Exhaust gas leaves a vacuum pump's silencer near the floor and must reach the outlet higher up at the rear. Design the pipe. Zero is the middle of the opening in the silencer's rear face; directions are as seen from the front.

- Lower end: a stainless flange on that face, with a 20.2 mm socket whose floor is 3 mm behind the face.
- Upper end: a stainless outlet tube, 28 mm outside and 24 inside, whose axis runs rearward 60 mm left and 157.5 mm up. It has a 20.2 mm hole in its side, 84 mm behind zero, which can point any way.
- Where it rises, there is room from 72.5 to 95 mm behind zero.
- An oil sight glass, 6 mm right and 58.5 mm up, must stay visible from the rear.
- Gas: about 40 m³/h at atmospheric pressure (estimated), near 100 °C, at times with condensing vapour. Back pressure must stay far below 0.5 bar.
- Both joints must be gas-tight. 1,500 a year.

One bend is enough if the pipe runs straight back and then leans directly toward the outlet, 21° from upright. The lean also keeps the sight glass free; an upright pipe would stand in front of it.

I use 20 × 1.5 mm stainless tube, which resists the condensate and can be welded into both stainless neighbours. Through its 17 mm bore, 40 m³/h flows at 49 m/s. Air at 100 °C has a density of 0.95 kg/m³, so the dynamic pressure is 0.5 × 0.95 × 49² = 1,140 Pa, about 11 mbar, and one smooth bend costs little of the 0.5 bar.

The bend has a radius of 40 mm, twice the diameter, and is made over a mandrel so that the tube stays round. Its outer wall thins to about 1.5 × 40 / 50 = 1.2 mm.

Both ends are cut square. The upper one stops 7 mm short of the outlet's axis. At the pipe's sides the outlet's surface lies √(14² − 10²) = 9.8 mm from that axis, so the end is inside the hole all round and needs no shaped cut. The pipe is passivated after welding.

The part in build123d (millimetres):

```python
"""Riser. The origin is on the floor, under the middle of the pump's front; x runs right, y rearward and z up.
The middle of the opening in the silencer's rear face is at (-6, 353.5, 45.5)."""

import math
from build123d import *

PUMP_Y = 156
STAGE_W = (5, 8, 12, 19, 56)  # widths of the pump's five stages, from the front
WALL_W = (15, 14, 14, 14, 41)  # the wall in front of each stage; stages and walls add up to the stator's length, which places the silencer's rear face
STAGES = [(sum(STAGE_W[:k]) + sum(WALL_W[:k + 1]), sum(STAGE_W[:k + 1]) + sum(WALL_W[:k + 1])) for k in range(len(STAGE_W))]
STATOR_L = STAGES[-1][1]
FOOT_GAP = 0.5
UNDER_SPAN = (FOOT_GAP, STATOR_L - FOOT_GAP)
RISER_D, RISER_WALL, RISER_R, RISER_X, RISER_Y, RISER_Z = 20, 1.5, 40, -6, 437.5, 45.5
RISER_FLANGE = 6
OUTLET_X = -66
OUTLET_Z = 203
CUT = Mode.SUBTRACT


def corner(before, point, after, radius):
    """Start, middle and end of the arc that rounds a corner."""
    a, b = (before - point).normalized(), (after - point).normalized()
    half = math.radians(a.get_angle(b)) / 2
    reach = radius / math.tan(half)
    return point + a * reach, point + (a + b).normalized() * (radius / math.sin(half) - radius), point + b * reach


def path(points, radii, closed=False):
    """Straight runs through the points, with an arc at each corner that has a radius."""
    points = [Vector(p) for p in points]
    arcs = [corner(points[k - 1], p, points[(k + 1) % len(points)], r) if r else (p, p, p) for k, (p, r) in enumerate(zip(points, radii))]
    edges = []
    for k, arc in enumerate(arcs):
        if radii[k]:
            edges.append(Edge.make_three_point_arc(*arc))
        onward = arcs[(k + 1) % len(arcs)][0]
        if (closed or k < len(arcs) - 1) and (onward - arc[2]).length > 1e-6:
            edges.append(Edge.make_line(arc[2], onward))
    return Wire(edges)


def tube_along(points, radius, outside, bore):
    line = path(points, [0, *[radius] * (len(points) - 2), 0])
    with BuildSketch(Plane(origin=points[0], z_dir=Vector(points[1]) - Vector(points[0]))) as section:
        Circle(outside / 2)
        Circle(bore / 2, mode=CUT)
    sweep(section.sketch, line)


RISER_UP = Vector(OUTLET_X - RISER_X, 0, OUTLET_Z - RISER_Z).normalized()
RISER_FOOT = PUMP_Y + UNDER_SPAN[1]
RISER_PATH = [Vector(RISER_X, RISER_FOOT + RISER_FLANGE / 2, RISER_Z), Vector(RISER_X, RISER_Y, RISER_Z), Vector(OUTLET_X, RISER_Y, OUTLET_Z) - RISER_UP * 7]

with BuildPart() as riser:
    tube_along(RISER_PATH, RISER_R, RISER_D, RISER_D - 2 * RISER_WALL)

result = riser.part
```
